- Hides a fixing screw in each side plate of a robot vacuum. Service staff must get it out again, a few times in its life.
- The same piece must fit left and right: 200,000 a year.
- Datum: the centre of the seat's floor.
- Seat: a round recess 28 across and 2 deep. The disc should end flush with the plate.
- Two slots through the floor, opposite each other, run from 9.05 to 11.05 from the centre and are 5.4 wide.
- Behind each slot, a catch's edge lies 11.05 from the centre and 5.55 under the floor.
- Loads: knocks and fingers only.

Two snap legs do the holding, so the disc needs no glue and the screw stays within reach. The disc is 27.8 across and 2 thick, which leaves 0.1 all round and a flush face.

Each leg is 5 wide and 1.2 thick, with its outside 11 from the centre. The barb stands out 0.5, so the leg bends 0.45 to pass the catch. Over 6.7 of length that strains it by 1.5 × 1.2 × 0.45 / 6.7² = 1.8%. A sharp corner at the root would about double that and the leg might crack, so both wide faces of each leg have a radius of 0.5 there. With it the corner adds about a quarter, which makes 2.3%, and ABS stands that for a few openings. Below the disc the outer radius would foul the slot's edge, for there is only 0.05 of room on that side. So each leg grows from a rebate 0.6 deep in the disc's underside. The slot leaves 0.75 behind the leg for that bend.

The barb's holding face slopes, so the disc comes out when it is levered. The slope is 45°, for ABS rubs on the plate's ABS with a coefficient of about 0.6, and a face that fell only 0.3 over the barb's 0.5 would jam: 0.6 × 0.5 / 0.3 = 1. A notch 4 wide in the rim takes the screwdriver's tip. The disc lies flat on the seat's floor, so in a plain notch the tip would find no edge to lift. The disc's underside therefore has a step behind the notch, 4 wide, 1 high and 1.5 further in. A blade of 3 × 0.5 reaches under it when its handle leans outward.

The disc is moulded in ABS, and two small slides form the barbs. The rebates run out through the rim, so that the slides can leave them. It is symmetrical about the line through its notch, so one tool serves both sides.

The model, in CadQuery:

```python
"""Nose disc."""

import math
import cadquery as cq

RIB_DRAFT = 0.5
PANE_GAP = 0.1
NOSE_DISC_R = 14
DISC = 2
DISC_LEG, DISC_CATCH, DISC_LEG_INSET, BARB = (5, 1.2), 5.6, 3, 0.5  # the discs' snap legs: width and thickness, length to the barb
LEG_REBATE, LEG_ROOT_R = 0.6, 0.5  # depth of the rebates that the legs grow from, and the radius at their roots
SIDES = (1, -1)


def snap_disc(radius):
    """A cover with two snap legs, and a notch at the bottom of its rim to lever it out."""
    (width, thick), leg = DISC_LEG, radius - DISC_LEG_INSET
    disc = cq.Workplane("XY").circle(radius - PANE_GAP).extrude(DISC).edges("%CIRCLE").chamfer(0.3)
    disc = disc.cut(cq.Workplane("XY").center(radius, 0).rect(1.8, 4).extrude(DISC))
    # the step under which the screwdriver's tip lifts
    disc = disc.cut(cq.Workplane("XY").center(radius - 1.2, 0).rect(2.4, 4).extrude(DISC / 2))

    # the rebate keeps the root's radius clear of the slot, and is open to the rim for the slide that forms the barb
    inner = leg - thick - 0.7
    disc = disc.cut(
        cq.Workplane("XY")
        .pushPoints([(0, k * (inner + radius) / 2) for k in SIDES])
        .rect(width + 1.4, radius - inner)
        .extrude(LEG_REBATE)
    )

    head = LEG_REBATE + 0.4
    hook = [
        (leg - thick - 0.6, head),
        (leg + 0.6, head),
        (leg + 0.6, LEG_REBATE),
        (leg, LEG_REBATE),
        (leg, -DISC_CATCH),
        (leg + BARB, -DISC_CATCH - BARB),
        (leg - 0.3, -DISC_CATCH - 2.2),
        (leg - thick + 0.15, -DISC_CATCH - 2.2),
        (leg - thick, LEG_REBATE),
        (leg - thick - 0.6, LEG_REBATE),
    ]
    roots = cq.selectors.BoxSelector(
        (-width, leg - thick - 0.1, LEG_REBATE - 0.1), (width, leg + 0.1, LEG_REBATE + 0.1)
    )
    snap_leg = cq.Workplane("YZ").polyline(hook).close().extrude(width, both=True)
    snap_leg = snap_leg.edges("|X").edges(roots).fillet(LEG_ROOT_R)

    # the legs' flanks narrow towards their tips
    bottom = -2 * DISC_CATCH
    tip = width / 2 - (head - bottom) * math.tan(math.radians(RIB_DRAFT))
    flanks = (
        cq.Workplane("XZ")
        .polyline([(-width / 2, head), (-tip, bottom), (tip, bottom), (width / 2, head)])
        .close()
        .extrude(1.5 * radius, both=True)
    )
    snap_leg = snap_leg.intersect(flanks)
    return disc.union(snap_leg).union(snap_leg.mirror("XZ"))


result = snap_disc(NOSE_DISC_R)
```
